Inside each blade grip of a helicopter rotor, two needle bearings sit 8 mm apart on a 17 mm spindle, and their inner rings, about 21 mm across, must be kept at that distance. The outer rings, also 8 mm apart, have end faces from about 21.6 mm outward and a spacer of 26 mm bore between them; they rock several degrees with the blade at 950 rpm. In flight the blade pulls outward on another bearing, but at rest the grip, with up to 25 N of blade and grip weight, must not slide inward along the spindle. Each year 48 are fitted, in grease.

Two jobs share this space: spacing the inner rings, and stopping the grip from sliding inward at rest. One turned ring of C45 does both, and its steel faces stand up to the hard bearing rings.

The length is the 8 mm gap. Each end has a land 21 mm across and 0.3 mm high that touches only the inner ring. Between the lands a collar rises to 25.5 mm. It overlaps the outer rings' faces by about 2 mm all round, so the outboard ring meets it if the grip slides in. In flight the 0.3 mm steps keep the collar off the rocking rings.

The collar clears the 26 mm spacer by 0.25 mm all round, and the 17.1 mm bore slips over the spindle. The 25 N at rest is trivial for either face.

The model, in FreeCAD:

```python
"""Grip sleeve. Spaces the inner rings; its collar keeps the grip from sliding inboard at rest."""

import FreeCAD as App
import Part
from FreeCAD import Vector

BEARINGS = {"NA4903": (17, 30, 14)}
SPINDLE_D = 21
RECESS = 0.3
GRIP = dict(spacer=8, bearing="NA4903")

length = GRIP["spacer"]
bore_d = BEARINGS[GRIP["bearing"]][0] + 0.1

sleeve = Part.makeCylinder(SPINDLE_D / 2, length)
collar = Part.makeCylinder(25.5 / 2, length - 2 * RECESS, Vector(0, 0, RECESS))
bore = Part.makeCylinder(bore_d / 2, length + 2, Vector(0, 0, -1))

result = sleeve.fuse(collar).cut(bore).removeSplitter()
Part.show(result)
```
